One of two side plates of a toy's clockwork motor; 30,000 a year. Places are (y, z) in mm, y back from the body's seam, z up from the floor.

- The other plate is parallel, 12.6 mm away. Its lug, 3 × 0.46, comes through at (11.5, 70.8).
- Winding shaft: 3.9 mm at (1.8, 34). A child may pull it outward with 30 N; its shoulder then bears on this plate.
- Floor axles: 1.8 mm at (±11, 6), turning.
- Fixed 1.6 mm tenons: gear studs at (4.4, 46.2), (4.4, 58.2), (2.5, 14.7), (-5.4, 60); spacers at (-8.8, 23.8), (-8.4, 44.8), (9.3, 24.2), (-5.5, 5.5), (-3, 69.8).
- Locating peg: 1.6 mm at (-6.2, 49.7).
- Back shell: inner face at y 18.7, 0.25 mm thick, with a slot 0.7 × 4.6 at z 44.3.
- Sole: slot 0.76 × 3.3 at y 0, sheet from z 1.65 to 1.9. Stay above z 0.75.

A flat plate with many holes in fixed places is a progressive-die part: one tool keeps all gear centres alike. I use 0.46 mm DC01, tin-coated. The punched holes are the bearings, 1.9 mm for the axles and 3.96 mm for the winding shaft. Tenon holes are 1.65 mm.

The pull on the winding shaft is the hard case. The shaft lies between two spacers 27 mm apart, so 30 N gives 30 × 27 / 4 = 203 N mm. Flat sheet 22.6 mm wide, less the shaft's 3.96 mm hole, has a section modulus of 0.66 mm³, so it would see about 310 MPa, where this soft steel may already yield. Two ribs, 0.9 mm high and 18 mm long, stand 4.5 mm either side of the shaft and deepen the section there.

A 4.4 mm wide tab goes through the back shell and is folded over. A 3 mm lug with tapered corners stands in the sole's slot and ends at z 0.9. Two windows save weight where nothing is mounted.

CAD program (CadQuery, mm):

```python
"""Motor cover."""

from math import acos, atan2, cos, degrees, dist, radians, sin, tan
import cadquery as cq

TIN = 0.25
BACK_Y = 19.4
SEAT_DEEP = 0.45  # the sunk seats of the motor's three tabs
TOP_TAB_Z = 70.6
SIDE_TAB_Z, SIDE_TAB_W, SIDE_TAB_END_X = 44.3, 4.4, 1.4
ARBOR_Y = 1.8
ARBOR_Z = 34
FRAME_X = 6.3
FRAME_T = 0.46
FRAME_HALF_D = 11.3
FRAME_FOOT_Y = 13.7
FRAME_Z = 3
LUG_Y = 11.5
LUG_W = 3
FRAME_TOP_Z, WEB_BACK_Y, FRAME_BACK_Y = 72.3, 18.3, BACK_Y - SEAT_DEEP - TIN - 0.02
RIB_Y, RIB_L, RIB_W, RIB_H, EMBOSS_R = 4.5, 18, 1.2, 0.9, 0.5  # a rib each side of the arbor, the winding shaft, stiffens the plate against an outward pull on it
PLATE_WINDOWS = [[(9.5, 51, 2), (15, 51, 2), (15, 65, 2), (9.5, 65, 2)], [(-8.3, 10, 2), (-1, 10, 2), (-1, 19, 2), (-8.3, 19, 2)]]  # they lighten the plates
FOOT_LUG_W = 3
FOOT_LUG_Z = 0.9
FOOT_LUG_TAPER = 0.6
PILLAR_D, TENON_D, TENON_PLAY = 2.4, 1.6, 0.05
FOOT_PILLAR, BACK_PILLAR, TOP_PILLAR = (-5.5, 5.5), (9.3, 24.2), (-3, 69.8)
PIVOT_PLAY = 0.1
ARBOR_PLAY = 0.06
MODULE, FINE_MODULE = 0.5, 0.4  # what meshes with the main wheel, and the two fast stages
SHIFT = 0.3
MAIN_TEETH, SECOND_TEETH, THIRD_TEETH, IDLER_TEETH, LEAVES = 40, 50, 40, 38, 10
SECOND_LEAN, THIRD_LEAN, SPARK_LEAN = 78, 90, 170  # ways from shaft to shaft
ARBOR_D = 3.9
ARBOR_CORE_D = 6
SPRING_T = 0.25
SPRING_HALVES = 24
SPRING_TAIL = 7.8
SPRING_TURN = 192
SPRING_STEP, SPRING_FLARE = 0.3, 0.0055  # run down, each half turn grows by a step, and the outer half opens out, so that all are strained alike
SPRING_PLAY = 0.03
FLINT_LEAN = 245
HOLDER_EYE, HOLDER_PEG = (15, 3.7), (9.6, 3.7)  # along and beside the flint: a boss on a pillar, and a peg in the cover
AXLE_Y = 11
AXLE_D = 1.8
WHEEL_D = 12
TAB_STAND = BACK_Y - SEAT_DEEP + FRAME_T / 2 - FRAME_BACK_Y


def mesh_distance(module, teeth, shift=0):
    """The centre distance of two gears, from the sums of their teeth and shifts."""
    return module * (teeth / 2 + shift)


def at_angle(radius, angle, centre=(0, 0)):
    return (centre[0] + radius * cos(radians(angle)), centre[1] + radius * sin(radians(angle)))


def bearing(start, end):
    return degrees(atan2(end[1] - start[1], end[0] - start[0]))


def between(start, end, first, second):
    """The place at those two distances from start and end, to the right of the way."""
    span = dist(start, end)
    return at_angle(first, bearing(start, end) - degrees(acos((first**2 + span**2 - second**2) / (2 * first * span))), start)


def beside_flint(place):
    """The place (y, z) so far along the flint from the spark wheel's axis, and so far beside it."""
    return at_angle(place[1], FLINT_LEAN + 90, at_angle(place[0], FLINT_LEAN, SPARK))


ARBOR = (ARBOR_Y, ARBOR_Z)
SECOND = at_angle(mesh_distance(MODULE, MAIN_TEETH + LEAVES), SECOND_LEAN, ARBOR)
THIRD = at_angle(mesh_distance(FINE_MODULE, SECOND_TEETH + LEAVES), THIRD_LEAN, SECOND)
SPARK = at_angle(mesh_distance(FINE_MODULE, THIRD_TEETH + LEAVES), SPARK_LEAN, THIRD)
DRIVE_AXLE, FRONT_AXLE = (AXLE_Y, WHEEL_D / 2), (-AXLE_Y, WHEEL_D / 2)
IDLER = between(ARBOR, DRIVE_AXLE, mesh_distance(MODULE, MAIN_TEETH + IDLER_TEETH, -SHIFT), mesh_distance(MODULE, IDLER_TEETH + LEAVES, SHIFT))
GEAR_STUDS = [SECOND, THIRD, IDLER]
SPRING_RADII = [(ARBOR_CORE_D + SPRING_T) / 2 + SPRING_PLAY + SPRING_STEP * k + SPRING_FLARE * max(k - SPRING_HALVES / 2, 0) ** 2 for k in range(SPRING_HALVES)]
SPRING_END_R = SPRING_RADII[0] + 2 * (sum(SPRING_RADII[1::2]) - sum(SPRING_RADII[::2]))
SPRING_LOOP_R = (PILLAR_D + SPRING_T) / 2 + 0.05
SPRING_POST = at_angle(SPRING_TAIL, SPRING_TURN + 90, at_angle(SPRING_END_R + SPRING_LOOP_R, SPRING_TURN, ARBOR))
PILLARS = [SPRING_POST, beside_flint(HOLDER_EYE), BACK_PILLAR, FOOT_PILLAR, TOP_PILLAR]


def outline(sketch, corners):
    """The workplane with an outline of lines and tangent arcs drawn on it."""
    points = [cq.Vector(c[0], c[1]) for c in corners]
    stops = []
    for k, corner in enumerate(corners):
        way_in = (points[k] - points[k - 1]).normalized()
        way_out = (points[(k + 1) % len(points)] - points[k]).normalized()
        radius = corner[2] if len(corner) > 2 else 0
        reach = radius * tan(way_in.getAngle(way_out) / 2)
        stops.append((points[k] - way_in * reach, points[k] + way_out * reach))
    sketch = sketch.moveTo(stops[-1][1].x, stops[-1][1].y)
    for start, end in stops:
        sketch = sketch.lineTo(start.x, start.y)
        if (end - start).Length > 1e-6:
            sketch = sketch.tangentArcPoint((end.x, end.y), relative=False)
    return sketch.close()


def oblong(u0, u1, v0, v1, radius=0):
    return [(u0, v0, radius), (u1, v0, radius), (u1, v1, radius), (u0, v1, radius)]


def raised(plane, length, width, height):
    """An emboss that stands on a plane: a flat top of that length and width with round corners, and walls at 45 degrees."""
    base = cq.Sketch().rect(width + 2 * height, length + 2 * height).vertices().fillet(EMBOSS_R + height)
    top = cq.Sketch().rect(width, length).vertices().fillet(EMBOSS_R)
    return plane.placeSketch(base, top.moved(cq.Location((0, 0, height)))).loft(ruled=True)


def plate_outline(top):
    """A side plate in (y, z), with the given corners along its top edge, from back to front."""
    ledge = SIDE_TAB_Z - SIDE_TAB_W / 2 - 1.1
    toe = [(FRAME_FOOT_Y, FRAME_Z, 2), (FRAME_FOOT_Y, 9, 2), (FRAME_HALF_D, 11.5, 2)]
    lug = [(FOOT_LUG_W / 2 - FOOT_LUG_TAPER, FOOT_LUG_Z, 0.3), (FOOT_LUG_W / 2, FOOT_LUG_Z + FOOT_LUG_TAPER, 0.3), (FOOT_LUG_W / 2, FRAME_Z, 0.3)]
    foot = [*((-y, z, r) for y, z, r in (lug + toe)[::-1]), *lug, *toe, (FRAME_HALF_D, ledge, 1), (FRAME_BACK_Y, ledge, 0.3), (FRAME_BACK_Y, 49, 0.3), (WEB_BACK_Y, 50, 0.3)]
    return foot + top + [(-9, FRAME_TOP_Z, 2), (-9, 52, 2), (-FRAME_HALF_D, 49, 2)]


def cover_top():
    return [(WEB_BACK_Y, TOP_TAB_Z - 1, 1), (WEB_BACK_Y - 2.5, FRAME_TOP_Z, 1)]


def plate_holes():
    """(place, diameter) of every round hole in the cover."""
    holes = [(ARBOR, ARBOR_D + ARBOR_PLAY)]
    holes += [(place, TENON_D + TENON_PLAY) for place in (*GEAR_STUDS, SPARK)]
    holes += [(place, AXLE_D + PIVOT_PLAY) for place in (DRIVE_AXLE, FRONT_AXLE)]
    holes += [(beside_flint(HOLDER_PEG), TENON_D + PIVOT_PLAY)]
    return holes + [(place, TENON_D + TENON_PLAY) for place in PILLARS]


def rib_places():
    return [(ARBOR_Y + side * RIB_Y, ARBOR_Z) for side in (-1, 1)]


def lug_slot():
    return oblong(LUG_Y - LUG_W / 2 - 0.1, LUG_Y + LUG_W / 2 + 0.1, TOP_TAB_Z - 0.1, TOP_TAB_Z + FRAME_T + 0.1, 0.2)


def side_tab():
    """A round-ended tab of the frame: it stands out from the plate's back edge, and is folded over."""
    bend = FRAME_T / 2 + 0.1
    y, end_x = FRAME_BACK_Y + TAB_STAND, SIDE_TAB_END_X + SIDE_TAB_W / 2
    section = [
        (FRAME_X, FRAME_BACK_Y - 1),
        (FRAME_X + FRAME_T, FRAME_BACK_Y - 1),
        (FRAME_X + FRAME_T, y + FRAME_T / 2, bend + FRAME_T / 2),
        (end_x, y + FRAME_T / 2),
        (end_x, y - FRAME_T / 2),
        (FRAME_X, y - FRAME_T / 2, bend - FRAME_T / 2),
    ]
    strip = outline(cq.Workplane("XY", origin=(0, 0, SIDE_TAB_Z)), section).extrude(SIDE_TAB_W / 2, both=True)
    end = (
        cq.Workplane("XZ", origin=(end_x, y, SIDE_TAB_Z))
        .moveTo(0, -SIDE_TAB_W / 2)
        .threePointArc((-SIDE_TAB_W / 2, 0), (0, SIDE_TAB_W / 2))
        .close()
        .extrude(FRAME_T / 2, both=True)
    )
    return strip.union(end)


plate = outline(cq.Workplane("YZ", origin=(FRAME_X, 0, 0)), plate_outline(cover_top())).extrude(FRAME_T)
plate = plate.union(side_tab())

for place in rib_places():
    rib = raised(cq.Workplane("YZ", origin=(FRAME_X + FRAME_T, *place)), RIB_L, RIB_W, RIB_H)
    plate = plate.union(rib).cut(rib.translate((-FRAME_T, 0, 0)))

holes = cq.Workplane("YZ", origin=(FRAME_X, 0, 0))
for place, diameter in plate_holes():
    holes = holes.moveTo(*place).circle(diameter / 2)
for hole in [*PLATE_WINDOWS, lug_slot()]:
    holes = outline(holes, hole)
plate = plate.cut(holes.extrude(1, both=True))

result = plate
```
